A microscope's horizontal lamp tube takes two round filters, 16 mm across and 2 mm thick, each in a carrier that the user draws up to clear the beam; one design must serve both places, so 2,000 are needed a year. The carriers stand in two upright slots through the tube, 24.6 mm wide over their half-round ends, 2.7 mm long along the tube and 4.4 mm apart between centres, which open at the top onto a flat 12 mm above the tube's axis and 37 mm wide. From the left, a plunger with a 2.5 mm ball and 0.8 mm stroke, its nose 11.5 mm from the axis, must hold each carrier when drawn; it acts 2.5 mm above the axis in one slot and 7.5 mm in the other. Fingers must find each carrier separately, and the stage leaves 68 mm above the axis.

The shape is flat, so I laser-cut it from 2.5 mm aluminium sheet and anodise it black. The filter is cemented by its rim in a 16.3 mm hole and lies 0.25 mm below both faces.

Shoulders 34 mm wide rest on the tube's flat and put the filter on the axis. A second 16.3 mm opening lies 19 mm below the first, which leaves 2.7 mm of metal between them, and it runs out through the lower end. Drawn up 19 mm, the carrier shows the beam this opening.

Each edge has a 0.2 mm deep notch for the ball. The left one is 16.5 mm below the filter's centre and the right one 11.5 mm, so after 19 mm they stand 2.5 and 7.5 mm above the axis. Turning the part over brings the other notch to the plunger.

The 13 mm tab sits to one side, so the two tabs stand side by side with 4 mm between them. Drawn, its top is 61.5 mm up, under the stage.

CAD program (CadQuery, mm):

```python
"""Filter slider. The second is turned over, so that the tabs stand side by side. Drawn up to its notch, it leaves the beam clear. The origin is the filter's centre, on one face; Y points down and X to the right."""

import cadquery as cq

SLIDER_T = 2.5
SLIDER_SEAT = 12
SLIDER_HALF, SLIDER_PULL = 11.2, 19
SLIDER_CLICKS = (-2.5, -7.5)

side = [(SLIDER_HALF - 1, 20), (SLIDER_HALF, 18), (SLIDER_HALF, -SLIDER_SEAT), (17, -SLIDER_SEAT), (17, -20)]
slider = (
    cq.Workplane("XY")
    .polyline([(-x, y) for x, y in side] + [(2, -26), (2, -42.5), (15, -42.5), (15, -26)] + side[::-1])
    .close()
    .extrude(SLIDER_T)
    .edges("|Z")
    .edges("<Y")
    .fillet(3)
    .faces(">Z")
    .workplane(origin=(0, 0, 0))
    .pushPoints([(0, 0), (0, SLIDER_PULL)])
    .hole(16.3)
    .faces(">Z")
    .workplane(origin=(0, 0, 0))
    .pushPoints([(s * (SLIDER_HALF + 1.3), SLIDER_PULL + y) for s, y in zip((-1, 1), SLIDER_CLICKS)])
    .hole(3)
)

result = slider
```
